Each pole of a three-pole circuit breaker needs a part that turns 90 degrees with a shared finger bar and pushes a wire link, which pushes back with about 27 N (estimate). It turns on a 3 mm post in a case opening of 6.9 mm radius and 8.3 mm width, which it must fill against fingers, and stops at both ends of its turn against the case's front wall, 1.2 mm ahead of the axis; switched off, the bar's back lies 9.8 mm from the axis at 45 degrees below forward, the link's 1.4 mm leg 5 mm away at 36 degrees above forward, and a return spring, wound on a 4 mm arbor at the other side, presses 5 mm straight below. The bar, 4 mm thick and 3.9 mm deep, goes onto the middle pole from the front, then the outer poles slide into its ends and must hold it; 1.5 million parts a year each last 20,000 operations.

A drum with a short lever does all of this in one moulding of glass-filled, flame-retardant nylon.

- **Drum:** 6.6 mm in radius and 8 mm wide, it fills the opening with at most 0.3 mm to spare. It is cored from both sides to a 1.2 mm rim and a 2 mm web, so that the drum isn't one thick lump, which would sink.
- **Two sides:** one hollow takes the return spring and has a 2.2 mm peg for its leg. The other has a hub, which with the web gives 5 mm of bearing on the post, and a hole for the link. That hole is blind, so the leg can't reach the spring.
- **Lever:** it ends in a T, with a neck 1.6 mm thick and a head of 2.2 mm. The outer poles can slide into the bar, but the bar can't be pulled off forward. Its roots at the drum are rounded to 1.5 mm.
- **Stops:** two lugs, a quarter turn apart, reach 7.5 mm from the axis, 0.9 mm beyond the drum, and meet the wall with flat faces.

The model, in FreeCAD:

```python
"""Handle."""

import math
import FreeCAD as App
import Part
from FreeCAD import Vector

RIB = 1.2
DRAFT = 0.5
PLAY = 0.15
SLIDE_PLAY = 0.2
FRONT_IN = 61.7
HANDLE_AT, DRUM_R, DRUM_W, THROW = Vector(60.5, -12.4, 0), 6.6, 8, 90
BAR_R = 9.8
LEVER_T = 3.2
POST_D = 3
WEB = 2
LUG_R = 7.5
TONGUE_NECK, TONGUE_HEAD = (1.5, 1.6), (2.9, 2.2)  # reach and thickness
CRANK_R, CRANK_ANGLE = 5, 36  # switched on, the link stands 25 degrees past dead centre; the three poles' links together press the bar toward on with 0.17 Nm
HUB_R = 2.2
PEG_R = 1.1
LINK_D = 1.4
FILLET_R = 1.5
ORIGIN, Z_AXIS = Vector(0, 0, 0), Vector(0, 0, 1)


def polar(radius, angle):
    a = math.radians(angle)
    return Vector(radius * math.cos(a), radius * math.sin(a), 0)


CRANK_AT = polar(CRANK_R, CRANK_ANGLE)
DRUM_PEG_AT = polar(5, -90)


def inset_over(start, end):
    """How far the draft moves a wall between two heights"""
    return abs(end - start) * math.tan(math.radians(DRAFT))


def layer(outline, start, end):
    """An outline at start, extruded to end; it narrows on the way by the draft."""
    wires = [outline(0, start), outline(inset_over(start, end), end)]
    return Part.makeLoft(wires, True, True)


def disc(radius, start, end, centre=ORIGIN, widen=False):
    """A round layer; an island in a pocket widens on the way instead."""
    inset = inset_over(start, end)
    end_radius = radius + inset if widen else radius - inset
    way = Vector(0, 0, 1 if end > start else -1)
    return Part.makeCone(radius, end_radius, abs(end - start), centre + Vector(0, 0, start), way)


def span(x0, y0, x1, y1):
    """The outline of a rectangle, for a layer"""
    x0, x1 = sorted((x0, x1))
    y0, y1 = sorted((y0, y1))

    def outline(inset, z):
        a, b, c, d = x0 + inset, y0 + inset, x1 - inset, y1 - inset
        return Part.makePolygon([Vector(a, b, z), Vector(c, b, z), Vector(c, d, z),
                                 Vector(a, d, z), Vector(a, b, z)])

    return outline


def side_outline(inset, z):
    """Drum, lever along +x, and the T section by which a handle holds the bar"""
    (neck, neck_t), (head, head_t) = TONGUE_NECK, TONGUE_HEAD
    drum_r = DRUM_R - inset
    fillet_r = FILLET_R + inset

    # fillet between drum and lever
    cy = LEVER_T / 2 + FILLET_R
    cx = math.sqrt((DRUM_R + FILLET_R) ** 2 - cy ** 2)
    angle = math.atan2(cy, cx)
    middle = (angle + 2.5 * math.pi) / 2
    on_drum = Vector(drum_r * math.cos(angle), drum_r * math.sin(angle), z)
    on_fillet = Vector(cx + fillet_r * math.cos(middle), cy + fillet_r * math.sin(middle), z)

    upper = [
        Vector(cx, LEVER_T / 2 - inset, z),
        Vector(BAR_R - inset, LEVER_T / 2 - inset, z),
        Vector(BAR_R - inset, neck_t / 2 - inset, z),
        Vector(BAR_R + neck + inset, neck_t / 2 - inset, z),
        Vector(BAR_R + neck + inset, head_t / 2 - inset, z),
        Vector(BAR_R + head - inset, head_t / 2 - inset, z),
    ]

    def across(p):
        return Vector(p.x, -p.y, p.z)

    points = upper + [across(p) for p in reversed(upper)]
    edges = [Part.Arc(on_drum, on_fillet, points[0]).toShape()]
    edges += [Part.LineSegment(p, q).toShape() for p, q in zip(points, points[1:])]
    edges.append(Part.Arc(points[-1], across(on_fillet), across(on_drum)).toShape())
    edges.append(Part.Arc(across(on_drum), Vector(-drum_r, 0, z), on_drum).toShape())
    return Part.Wire(edges)


sides = []
for way in (1, -1):
    side = layer(side_outline, 0, way * DRUM_W / 2).rotated(ORIGIN, Z_AXIS, -THROW / 2)
    # cored from both sides
    start, end = way * DRUM_W / 2, way * WEB / 2
    core = disc(DRUM_R - RIB, start, end)
    if way > 0:
        core = core.cut(disc(PEG_R, start, end, DRUM_PEG_AT, widen=True))
    else:
        core = core.cut(disc(3.1, start, end, widen=True))
        core = core.cut(disc(HUB_R, start, end, CRANK_AT, widen=True))
    sides.append(side.cut(core))

# lugs that stop it at off and on
wall = FRONT_IN - HANDLE_AT.x
off_lug = layer(span(wall - 2.4, 6, wall, LUG_R), 0, 3)
on_lug = layer(span(wall - 2.4, -6, wall, -LUG_R), 0, 3).rotated(ORIGIN, Z_AXIS, -THROW)

handle = sides[0].multiFuse([sides[1], off_lug, on_lug]).removeSplitter()
handle = handle.cut(disc((POST_D + SLIDE_PLAY) / 2, WEB / 2, -DRUM_W / 2))
handle = handle.cut(Part.makeCylinder((LINK_D + PLAY) / 2, DRUM_W / 2, CRANK_AT + Vector(0, 0, -DRUM_W / 2)))

result = handle.removeSplitter()
Part.show(result)
```
